If the shoulder joint runs past its travel, this part has to stop the arm. It is the piece we are willing to lose; the castings and the reducer must survive.

It stands in the lower arm, 115 from the joint's axis and parallel to it. Measure from the arm's machined face. The socket is Ø30 and 50 deep, and an M6 thread opens into its side at 35 deep. On the turret, two faces strike the part squarely between 46 and 60 above the arm's face, one at each end of travel. A fixed rib passes 63 above the face. A polyurethane sleeve, 22 bore, 28 outside and 20 long, softens light contacts.

At full speed the arm brings 370 J, and should stop within 10° of contact. We need 400 a year, plus spares that a fitter can change.

The post should bend and not snap, so I choose S355, which is ductile and has a guaranteed least yield point, 345 MPa in a bar this thick. It is turned from bar and blackened.

The shank is 29.96 to slide into the socket, and solid. Struck 53 above the face, it yields at the socket's mouth under 30³ / 6 × 345 / 53 = 29 kN. Absorbing 370 J at that force takes about 13 mm, or 6° at a radius of 115.

The force then rises. As the post leans away, the turret's face bears on it at 46 instead of 53, and the steel hardens. At 440 MPa that makes 30³ / 6 × 440 / 46 = 43 kN. This, and not 29, is the load that the castings and the reducer must be sized to survive.

The post fills the socket's 50 and stands out 60, which covers the turret's faces and passes the rib by 3. The last 20 are turned to Ø22 for the sleeve.

A groove 7 wide and 27 in diameter, centred 35 below the face, takes the tip of an M6 set screw. It runs all round, so the post needs no lining up. It also lies deep in the socket, away from the greatest bending.

CAD program (build123d, mm):

```python
"""Stop post."""

import math
from collections import namedtuple
from build123d import *

PILOT_PLAY = 0.04
LEAD_IN = 0.5
Round = namedtuple("Round", "u v r")
UNIT = {"X": Vector(1, 0, 0), "Y": Vector(0, 1, 0), "Z": Vector(0, 0, 1)}
CUT = Mode.SUBTRACT


def spot(axis, u, v, h):
    return Vector({"X": (h, u, v), "Y": (u, h, v), "Z": (u, v, h)}[axis])


def rectangle(u0, u1, v0, v1, r=0):
    return [(u0, v0, r), (u1, v0, r), (u1, v1, r), (u0, v1, r)]


def arcs(outline, inset=0):
    """Start, middle and end of the arc at each corner, with the outline drawn in by inset."""
    radii, sides, found = [p.r if isinstance(p, Round) else 0 for p in outline], [], []
    for p, q, a, b in zip(outline, outline[1:] + outline[:1], radii, radii[1:] + radii[:1]):
        normal = math.atan2(q[1] - p[1], q[0] - p[0]) - math.acos((a - b) / math.dist(p[:2], q[:2]))
        sides.append((normal, p[0] * math.cos(normal) + p[1] * math.sin(normal) + a - inset))
    for p, (a, da), (b, db) in zip(outline, sides[-1:] + sides, sides):
        turn = (b - a) % math.tau
        if isinstance(p, Round):
            r, (u, v) = p.r - inset, p[:2]
        else:
            way = 1 if turn < math.pi else -1
            r = way * max(p[2] - way * inset, 1) if len(p) > 2 and p[2] else 0
            u = ((da - r) * math.sin(b) - (db - r) * math.sin(a)) / math.sin(b - a)
            v = ((db - r) * math.cos(a) - (da - r) * math.cos(b)) / math.sin(b - a)
        turn -= math.tau * (r < 0)
        found.append([(u + r * math.cos(a + turn * f), v + r * math.sin(a + turn * f)) for f in (0, 0.5, 1)])
    return found


def sketch(axis, outline, h, inset=0):
    corners, edges = [[spot(axis, *p, h) for p in arc] for arc in arcs(outline, inset)], []
    for (a, middle, b), following in zip(corners, corners[1:] + corners[:1]):
        edges += [Edge.make_three_point_arc(a, middle, b)] if a != b else []
        edges += [Edge.make_line(b, following[0])] if b != following[0] else []
    return Face(Wire(edges))


def turned(axis, profile, at=(0, 0), mode=Mode.ADD):
    """Revolves an outline of (radius, height) about the axis through at."""
    side = UNIT["Y" if axis == "X" else "X"]
    plane = Plane(spot(axis, *at, 0), side, side.cross(UNIT[axis]))
    revolve(plane * sketch("Z", profile, 0), Axis(plane.origin, UNIT[axis]), mode=mode)


POST_D = 30
POST_SOCKET = 50
POST_LENGTH = 60
POST_BUFFER = (22, 28, 20)
POST_GROOVE_AT = 35
POST_GROOVE = 7
POST_GROOVE_D = 27


def chamfered(steps, lead_in):
    """The outline (radius, height) of a closed run of (diameter, height); each outside corner is chamfered."""
    points, profile = [Vector(d / 2, h) for d, h in steps], []
    area = sum(a.cross(b).Z for a, b in zip(points, points[1:] + points[:1]))
    for before, p, after in zip(points[-1:] + points, points, points[1:] + points[:1]):
        corner = p.X > 0 and (p - before).cross(after - p).Z * area > 0 and min((p - before).length, (after - p).length) > 2 * lead_in
        profile += [p + (q - p).normalized() * lead_in for q in (before, after)] if corner and lead_in else [p]
    return [(p.X, p.Y) for p in (profile if area > 0 else profile[::-1])]


def stepped(axis, steps, lead_in=LEAD_IN):
    turned(axis, chamfered(steps, lead_in))


POST_NECK, POST_SHANK = POST_LENGTH - POST_BUFFER[2], POST_D - PILOT_PLAY
POST_STEPS = [(0, -POST_SOCKET), (POST_SHANK, -POST_SOCKET), (POST_SHANK, POST_NECK), (POST_BUFFER[0], POST_NECK), (POST_BUFFER[0], POST_LENGTH), (0, POST_LENGTH)]

with BuildPart() as post:
    stepped("Z", POST_STEPS)
    turned("Z", rectangle(POST_GROOVE_D / 2, POST_D, -POST_GROOVE_AT - POST_GROOVE / 2, -POST_GROOVE_AT + POST_GROOVE / 2), mode=CUT)

result = post.part
```
